This is the front cover of an upright column that holds the controller of a wheelchair arm. It must shed drips (IP21) and take everyday knocks, but carries no load.

The datum is the centre of the column's foot: z up, y to the rear, x away from the boom. A second cover meets this one at y = 0. The foot is 39 mm across. The frame's front face lies at y = −4, with 3.4 mm holes at (x, z) = (−9, 36) and (25, 100). The controller stands in front of it, from x = −17 to 19 and z = 43 to 104. An 86 mm hub turns above, on an axis at x = 0, z = 158. The boom passes on the −x side. At its low stop it closes round the column with a hollow that is an ellipse in plan, centred on x = 6.6, y = 0, with half axes of 31.6 mm along x and 28.2 mm along y. That puts it at x = −25 at y = 0 and at x = −15.7 at y = −20, so stay 0.5 mm inside the ellipse there. A flush trim band, 0.85 mm thick, has its lower edge falling from z = 43 to 26 toward +x, and its upper edge rising from 71.5 to 84. Yearly need: 200.

A curved cover at 200 a year does not pay for a mould, so it is sintered upright in PA12 and painted.

The wall is 2 mm. The trim band's bed is 0.9 mm deep, adhesive included, and leaves 1.1 mm under it. The top is cut to a saddle 0.7 mm clear of the turning hub, and the foot opening is 39.4 mm.

Water is led past the electronics in two ways. From 35 mm up, a 1 mm lip reaches 2.5 mm past the seam plane, inside the other cover, so a drip on the joint has no straight way in. Above the controller a 1.2 mm roof reaches from the wall to 0.3 mm off the frame and falls 4 mm to each side, ending beyond the board's edges.

Two 8 mm bosses stand on the frame's face at its holes. Each has a 4 mm bore, 7 mm deep, for a heat-set M3 insert, so the screws come from the far side and none shows here.

The part in build123d (millimetres):

```python
"""Near column shell."""

import functools
import math
from bisect import bisect
from itertools import accumulate
from build123d import *

FRONT = (0, -1, 0)
CENTRE = [(0, 0)]
SEAM = 0.2  # each of the column's shells stands back so far from the plane between them
TRIM, TRIM_GAP, TAPE = 0.85, 0.3, 0.05  # trim inlays: thickness, gap round them, adhesive under them
HUB_HEIGHT = 158
COLUMN_ROWS = [(0, -24, 24, -24, 23.6, 2, 2, 0), (26, -24.3, 24.3, -22.5, 25.9, 2, 2, 1.7), (50, -25, 25, -22, 28.4, 2, 2, 3.2), (78, -26, 26, -22.2, 31.8, 2, 2, 4.8),
               (104, -27, 27, -23, 35.4, 2, 2, 6.2), (121, -27.5, 27.5, -24.2, 37.5, 2, 2, 6.6), (146, -28, 28, -26, 39.5, 2, 2, 6.8)]
COLUMN_EDGE, COLUMN_WALL = 3, 2
BAND_LOW = [(-30, 43), (-10, 42), (8, 38.5), (19, 34), (27, 26)]  # the band's edges, (x, z)
BAND_HIGH = [(-30, 71.5), (-10, 72.5), (8, 73), (22, 76), (33, 84)]
FOOT_D = 39
FRAME_DISC_TOP = 30
FRAME_FRONT = -4
SHELL_SPOTS = [(-9, 36), (25, 100)]
CONTROLLER = (-16.8, 19.2, 43, 104)  # x and z of its edges
LAP_FROM, LAP_REACH, LAP_T, LAP_PLAY = 35, 2.5, 1, 0.25  # the near shell laps inside the far one
ROOF, ROOF_T = [(CONTROLLER[0] - 1.7, 105.5), (1, 109.5), (CONTROLLER[1] + 2.8, 105.5)], 1.2  # (x, z): it sheds drips past the controller
HUB_R = 43


def posts(spots, d, low, high, on=Plane.XY, mode=Mode.ADD):
    """Round bars at spots of a plane, in the piece that is being built."""
    with Locations(*[on.location * Pos(x, y, (low + high) / 2) for x, y in spots]):
        Cylinder(d / 2, abs(high - low), mode=mode)


def bores(spots, d, low, high, on=Plane.XY):
    posts(spots, d, low, high, on, Mode.SUBTRACT)


def block(x0, x1, y0, y1, z0, z1, mode=Mode.ADD):
    with Locations(((x0 + x1) / 2, (y0 + y1) / 2, (z0 + z1) / 2)):
        Box(abs(x1 - x0), abs(y1 - y0), abs(z1 - z0), mode=mode)


ACROSS = Plane(origin=(0, 0, 0), x_dir=(1, 0, 0), z_dir=(0, -1, 0))  # (x, z) spots; heights count toward the viewer


def skin_section(x, y0, y1, z0, z1, above, below, mid):
    """One closed outline of a skin; 2 is an ellipse, 4 nearly square."""
    fine = []
    for t in (2 * math.pi * k / 720 for k in range(721)):
        power, high = (2 / above, z1 - mid) if math.sin(t) >= 0 else (2 / below, z0 - mid)
        fine.append(Vector(x, (y0 + y1) / 2 + (y1 - y0) / 2 * math.copysign(abs(math.cos(t)) ** power, math.cos(t)), mid + high * abs(math.sin(t)) ** power))
    run = [0, *accumulate((b - a).length for a, b in zip(fine, fine[1:]))]
    spots = [(bisect(run, s := run[-1] * (k + 0.3) / 28) - 1, s) for k in range(28)]
    points = [fine[i] + (fine[i + 1] - fine[i]) * ((s - run[i]) / (run[i + 1] - run[i])) for i, s in spots]
    return Wire([Edge.make_spline(points, periodic=True, parameters=list(range(29)))])


def skin(rows, on, inset=0, count=12):
    """A smooth solid through rows, resampled at even steps; inset gives the room inside a wall."""
    rates = [[(v - u) / (b[0] - a[0]) for u, v in zip(a, b)] for a, b in zip(rows, rows[1:])]
    slopes = [rates[0], *([2 * p * q / (p + q) if p * q > 0 else 0 for p, q in zip(a, b)] for a, b in zip(rates, rates[1:])), rates[-1]]
    sections = []
    for x in (rows[0][0] + (rows[-1][0] - rows[0][0]) * i / (count - 1) for i in range(count)):
        k = min(bisect([r[0] for r in rows], x), len(rows) - 1) - 1
        h = rows[k + 1][0] - rows[k][0]
        t = (x - rows[k][0]) / h
        r = [(1 + 2 * t) * (1 - t) ** 2 * a + t * (1 - t) ** 2 * h * p + t * t * (3 - 2 * t) * b + t * t * (t - 1) * h * q for a, b, p, q in zip(rows[k], rows[k + 1], slopes[k], slopes[k + 1])]
        sections.append(on * skin_section(x, r[1] + inset, r[2] - inset, r[3] + inset, r[4] - inset, *r[5:]))
    return Solid.make_loft(sections)


UPRIGHT = Plane(origin=(0, 0, 0), x_dir=(0, 0, 1), z_dir=(1, 0, 0))  # the column's rows run up z


@functools.cache
def column_skin(inset=0):
    body = skin(COLUMN_ROWS, UPRIGHT, inset, 8)
    return body if inset else body.fillet(COLUMN_EDGE, body.faces().sort_by(Axis.Z)[0].edges())


def band_zone(play=0):
    with BuildSketch(ACROSS) as zone:
        with BuildLine():
            low = Spline(*[(x, z - play) for x, z in BAND_LOW])
            high = Spline(*[(x, z + play) for x, z in BAND_HIGH])
            Line(low @ 0, high @ 0)
            Polyline(low @ 1, (HUB_R, BAND_LOW[-1][1]), (HUB_R, BAND_HIGH[-1][1]), high @ 1)
        make_face()
    return Solid.extrude(zone.sketch.face().moved(Pos(0, -HUB_R, 0)), (0, 2 * HUB_R, 0))


@functools.cache
def column_room():
    with BuildPart() as room:
        add(column_skin(COLUMN_WALL))
        block(-HUB_R, HUB_R, -HUB_R, HUB_R, -1, COLUMN_EDGE + 1, Mode.SUBTRACT)
        posts(CENTRE, FOOT_D + 0.4, -1, FRAME_DISC_TOP + 1)
    return room.part


def column_half(side):
    """The near (-1) or far (1) wall of the column, with the saddle for the hub and the bed of the band."""
    with BuildPart() as half:
        add(column_skin())
        add(column_room(), mode=Mode.SUBTRACT)
        add(band_zone(TRIM_GAP) - column_skin(TRIM + TAPE), mode=Mode.SUBTRACT)
        block(-2 * HUB_R, 2 * HUB_R, side * SEAM, -side * HUB_R, -1, HUB_HEIGHT, Mode.SUBTRACT)
        bores([(0, HUB_HEIGHT)], 2 * HUB_R + 1.4, -HUB_R, HUB_R, ACROSS)
    return half.part


def column_bosses(side, start):
    with BuildPart() as bosses:
        posts(SHELL_SPOTS, 8, -start, -side * HUB_R, ACROSS)
        add(column_skin(COLUMN_WALL * 0.6), mode=Mode.INTERSECT)
    return bosses.part


def column_lap():
    """A lip on the near shell, behind the seam."""
    with BuildPart() as lap:
        add(column_skin(COLUMN_WALL + LAP_PLAY))
        block(-HUB_R, HUB_R, -SEAM, LAP_REACH, LAP_FROM, HUB_HEIGHT, Mode.INTERSECT)
        with BuildPart():
            add(column_skin(COLUMN_WALL * 0.6))
            block(-HUB_R, HUB_R, -LAP_REACH, -SEAM, LAP_FROM, HUB_HEIGHT, Mode.INTERSECT)
        add(column_skin(COLUMN_WALL + LAP_PLAY + LAP_T), mode=Mode.SUBTRACT)
        bores([(0, HUB_HEIGHT)], 2 * HUB_R + 3, -HUB_R, HUB_R, ACROSS)
    return lap.part


def column_roof():
    with BuildPart() as roof:
        with BuildSketch(ACROSS.offset(0.3 - FRAME_FRONT)):
            Polygon(*ROOF, *[(x, z + ROOF_T) for x, z in ROOF[::-1]], align=None)
        extrude(amount=HUB_R, dir=FRONT)
        add(column_skin(COLUMN_WALL * 0.6), mode=Mode.INTERSECT)
    return roof.part


with BuildPart() as shell:
    add(column_half(-1))
    add(column_lap())
    add(column_roof())
    add(column_bosses(-1, FRAME_FRONT))
    bores(SHELL_SPOTS, 4, -FRAME_FRONT, 7 - FRAME_FRONT, ACROSS)  # for M3 heat-set inserts

result = shell.part
```
